On top of a delivery vehicle a plastic drum covers seven cameras. It must lift straight off for cleaning while the cameras, and the lidar above them, stay on their mast. Design the part that fastens the drum's open lower end to the tower.

Measure from the drum's axis and the tower's flat top. Inside, the drum is 295.5 mm across, with four flats 275.5 mm apart. The cameras sit on a cross whose arms are 70 mm wide and which measures 264 mm over the lenses. The lidar is 116 mm across. The tower has clearance holes for 4.8 mm screws at ±80 mm lengthwise and ±60 mm across, reached only from below.

A 200 N push may act on the drum's upper edge, 90 mm up. Some damp gets in. 200 a year.

Everything that stays behind has to pass through this part, so it is a flat ring with a cross-shaped window. The window's arms are 73 mm wide and 270 mm long: 1.5 mm clear of the cross on each side and 3 mm clear of each lens. A 150 mm hole in the middle lets the lidar through.

The window is closer at the cross's sides to protect the lenses. The drum is lifted by hand, and with 3 mm of play at the cross's sides but only 1 mm at a lens, the cut metal edge would meet a lens first and could scratch it. As it is, the cross stops the drum after 1.5 mm, with 1.5 mm still left to each lens.

The outline, 295.3 mm round with flats 275.4 mm apart, fills the drum's inside closely, and the two are bonded. At the ends of the window only 2.7 mm of metal is left. As each corner weighs only about 60 g, even that holds the four corners in place until the adhesive has set; after that the drum does.

Each corner has a 3.8 mm hole, in which a tapping screw from below cuts its own thread. The push gives 200 N × 90 mm / 120 mm = 150 N on two screws, 75 N each, which 3 mm of 5052-H32 holds easily. Laser cutting makes it in one step.

CAD program (FreeCAD, mm):

```python
"""Drum floor. Bonded into the drum and screwed to the tower from below, so that the drum lifts off over the cameras and the lidar"""

import math
import FreeCAD as App
import Part
from FreeCAD import Vector

WALL = 3
ARCH_TOP = 1598
DRUM_R = 150
DRUM_FLAT = 140
HOOD_Z = 1644
DRAFT = 1
DRUM_WAY, DRUM_SCREWS = 150, [(x, y) for x in (-80, 80) for y in (-60, 60)]
CARRIER_R = 128
CARRIER_W = 70
PLATE = 3
PILOT = 3.8


def tan(degrees):
    return math.tan(math.radians(degrees))


def centred(width, height, radius=0):
    box = Part.makeBox(width, height, PLATE, Vector(-width / 2, -height / 2, 0))
    if radius:
        box = box.makeFillet(radius, [e for e in box.Edges if e.BoundBox.ZLength > PLATE / 2])
    return box


def disc(d, at=(0, 0)):
    return Part.makeCylinder(d / 2, PLATE, Vector(at[0], at[1], 0))


flats = 2 * (DRUM_FLAT - WALL + (HOOD_Z - ARCH_TOP - PLATE) * tan(DRAFT)) - 0.1
length, width = 2 * CARRIER_R + 14, CARRIER_W + 3
cross = [centred(width, length, 3), centred(length, width, 3)]  # closer at the sides, which stop the drum before it meets a lens

result = disc(2 * (DRUM_R - WALL) + 1.3).common(centred(flats, flats))
for tool in cross + [disc(DRUM_WAY)] + [disc(PILOT, at) for at in DRUM_SCREWS]:
    result = result.cut(tool)
result = result.removeSplitter()
Part.show(result)
```
